A tracked carrier has a closed steel hull between its tracks. Needed: the left side wall of that hull, from behind the nose to the tail, 60 a year. It works in rain and thrown mud.

Datum: x rearward from the front wall, y outward from the hull's middle, z up from the ground, in mm.

- The nose's side sheet has its outer face at y 240 and ends at x 290; the outside seam is at x 269. The hull ends at x 1,250.
- Floor underside at z 111.5, rising at 45 degrees from x 1,150.
- A 50 x 30 cross member passes through at x 795 to 845, z 114 to 144, and pushes up with 2.5 kN.
- A bearing housing with a 116 mm flange bolts to a plate behind this wall, centred at x 1,095, z 201.
- The deck frame's 30 mm rail runs above, centred at y 255, underside z 378. Its M6 screws stand at x 320, 585, 850 and 1,115, and must not let water in. A 7 mm bead of polyurethane sealant, gunned in from inside the hull, closes the joint between wall and rail.
- The track's inner edge is at y 297.

The wall must join floor, nose, cross member and deck rail, and stay tight. One sheet of 2.5 mm S235, laser-cut with a single bend, does that.

The top flange turns outward to y 272. It lies under the rail, and the four screws pass through it outside the hull, where a leaking hole does no harm. The flange still clears the track by 25 mm. Its holes are 8.7 mm, for self-clinching M6 nuts, since a 2.5 mm sheet is too thin to tap.

The drive opening is 128 mm, which leaves 6 mm round the housing's flange, so the housing seats on the thick plate and not on this sheet. The notch for the cross member is 50.4 wide and open below. The lower rear corner is cut at 45 degrees to follow the floor. The sheet runs from x 269 to 1,250, so it laps 21 mm over the nose for a continuous weld.

CAD program (FreeCAD, mm):

```python
"""Left wall. Here the left side is -y, so the brief's outward y of 240 to 272 is -240 to -272."""

import math

import FreeCAD as App
import Part
from FreeCAD import Vector

SHEET = 2.5
CLINCH = {5: (6.4, 8.7, 2), 6: (8.7, 11, 4)}  # self-clinching nuts: hole, body, height
RIVET_NUT_LIP = 1.5
DECK_TOP = 412
TUBE = 30
RIM_TOP = DECK_TOP - SHEET - RIVET_NUT_LIP
HULL_L, HULL_Y, HULL_TOP, FLOOR = 1250, 240, RIM_TOP - TUBE, 114
SEAM_X = 269
CROSS_X = (185, 820)
CROSS_W = 50
CROSS_R = 6
TAIL_X = 1150  # from here the floor rises at 45 degrees: on a ramp of 30 degrees it stays 17 mm off the ground
TAIL_Z = FLOOR - SHEET + HULL_L - TAIL_X
FLANGE = 32
RAIL_Y = 255
FRAME_SCREW_X = [320 + 265 * k for k in range(4)]
SPROCKET_X, SPROCKET_Z = 1095, 201
WALL_OPENING = 128


def bent_section():
    """Section of the wall and its flange, bent to an inner radius of one thickness."""
    bend_y, bend_z = HULL_Y + 2 * SHEET, HULL_TOP - 2 * SHEET

    def at(y, z):
        return Vector(SEAM_X, y, z)

    def bend(radius):
        d = radius * math.sqrt(0.5)
        return Part.Arc(at(bend_y - radius, bend_z), at(bend_y - d, bend_z + d), at(bend_y, bend_z + radius)).toShape()

    bottom = FLOOR - SHEET
    end = HULL_Y + FLANGE
    return Part.Face(Part.Wire([
        Part.makeLine(at(HULL_Y, bottom), at(HULL_Y, bend_z)),
        bend(2 * SHEET),
        Part.makeLine(at(bend_y, HULL_TOP), at(end, HULL_TOP)),
        Part.makeLine(at(end, HULL_TOP), at(end, HULL_TOP - SHEET)),
        Part.makeLine(at(end, HULL_TOP - SHEET), at(bend_y, HULL_TOP - SHEET)),
        bend(SHEET),
        Part.makeLine(at(HULL_Y + SHEET, bend_z), at(HULL_Y + SHEET, bottom)),
        Part.makeLine(at(HULL_Y + SHEET, bottom), at(HULL_Y, bottom)),
    ]))


def cross_notch(x, y, depth):
    width = CROSS_W + 0.4
    notch = Part.makeBox(width, depth, 2 * TUBE, Vector(x - width / 2, y, FLOOR - TUBE))
    return notch.makeFillet(CROSS_R, [e for e in notch.Edges if e.BoundBox.YLength > depth / 2])


side = -1

wall = bent_section().extrude(Vector(HULL_L - SEAM_X, 0, 0))

# the cutters run 1 mm past both faces of the sheet
y = HULL_Y - 1
depth = SHEET + 2
opening = Part.makeCylinder(WALL_OPENING / 2, depth, Vector(SPROCKET_X, y, SPROCKET_Z), Vector(0, 1, 0))
tail = Part.Face(Part.makePolygon([
    Vector(TAIL_X, y, FLOOR - SHEET),
    Vector(HULL_L, y, FLOOR - SHEET),
    Vector(HULL_L, y, TAIL_Z),
    Vector(TAIL_X, y, FLOOR - SHEET),
])).extrude(Vector(0, depth, 0))
holes = [
    Part.makeCylinder(CLINCH[6][0] / 2, depth, Vector(x, RAIL_Y, HULL_TOP - SHEET - 1))
    for x in FRAME_SCREW_X
]
for cutter in [opening, cross_notch(CROSS_X[1], y, depth), tail] + holes:
    wall = wall.cut(cutter)
wall = wall.removeSplitter()

if side < 0:
    wall = wall.mirror(Vector(0, 0, 0), Vector(0, 1, 0))

result = wall
Part.show(result)
```
